Each pair of wheels on a tracked robot runs on a fixed axle, 1,200 a year, held in two plates by 20.3 mm holes; in each hole a tongue 5.95 mm wide reaches to 7.7 mm from the axis, to stop the axle turning. Measured from the middle between the plates, their outer faces lie at 30 mm or more, the wheels' bearings (20 mm bore) are centred at 60 mm, and the bearings' inner rings end at 66 mm on both sides. M10 × 20 bolts with 3 mm washers close the ends, the outer wheel must come off while the inner one stays tight, and the worst load is 1,940 N on one wheel, in mud and rain.

The worst bending is at the plate's face: 1,940 N × 30 mm = 58 N m. A 20 mm bar with a keyway has a section modulus of about 660 mm³, so it bears 88 MPa. C45 takes that with a wide margin, and its surface holds the h7 size that lets bearings slide on.

The axle is 130 mm long in a stack of 132 mm. Set flush with the inner wheel's bearing ring, it lets that bolt pull tight on the axle's own end. The other end then stays 2 mm short, so the outer bolt clamps the stack and can be undone alone.

One keyway, 6.35 mm wide and 2.5 mm deep, runs the full length. It passes both tongues from either end and suits any spacing of the plates. The M10 threads are 21 mm deep for at most 17 mm of bolt. Turned, milled and zinc plated.

CAD program (OpenSCAD, mm):

```openscad
// Axle, along z. The origin is its own middle, which sits 1 mm from the middle between the plates, toward the inner wheel.

$fn = 96;
eps = 0.01;

BREAK = 0.5;
CORE = [[3, 2.5], [4, 3.3], [6, 5], [8, 6.8], [10, 8.5], [12, 10.2], [16, 14]];
PITCH = [[3, 0.5], [4, 0.7], [6, 1], [8, 1.25], [10, 1.5], [12, 1.75], [16, 2]];
AXLE_D = 20;
AXLE_L = 130;
AXLE_THREAD = 21;
AXLE_KEYWAY = [6.35, 2.5];


module block(x0, x1, y0, y1, z0, z1) {
    translate([min(x0, x1), min(y0, y1), min(z0, z1)])
        cube([abs(x1 - x0), abs(y1 - y0), abs(z1 - z0)]);
}


function drill_depth(d, thread) = thread + 3 * lookup(d, PITCH);


// A tapped hole that runs from the origin along -z, with the drill's run-out and point.
module blind_thread(d, thread) {
    core = lookup(d, CORE) / 2;
    deep = drill_depth(d, thread);
    rotate_extrude()
        polygon([
            [0, eps],
            [0, -deep - core / tan(59)],
            [core, -deep],
            [core, -thread],
            [d / 2, -thread],
            [d / 2, eps]
        ]);
}


module chamfered_cylinder(r, h, c) {
    rotate_extrude()
        polygon([
            [0, -h / 2],
            [r - c, -h / 2],
            [r, -h / 2 + c],
            [r, h / 2 - c],
            [r - c, h / 2],
            [0, h / 2]
        ]);
}


difference() {
    chamfered_cylinder(AXLE_D / 2, AXLE_L, 2 * BREAK);

    for (turn = [0, 180])
        rotate([turn, 0, 0])
            translate([0, 0, AXLE_L / 2])
                blind_thread(10, AXLE_THREAD);

    width = AXLE_KEYWAY[0];
    depth = AXLE_KEYWAY[1];
    block(-AXLE_D, depth - AXLE_D / 2, -width / 2, width / 2, -AXLE_L, AXLE_L);
}
```
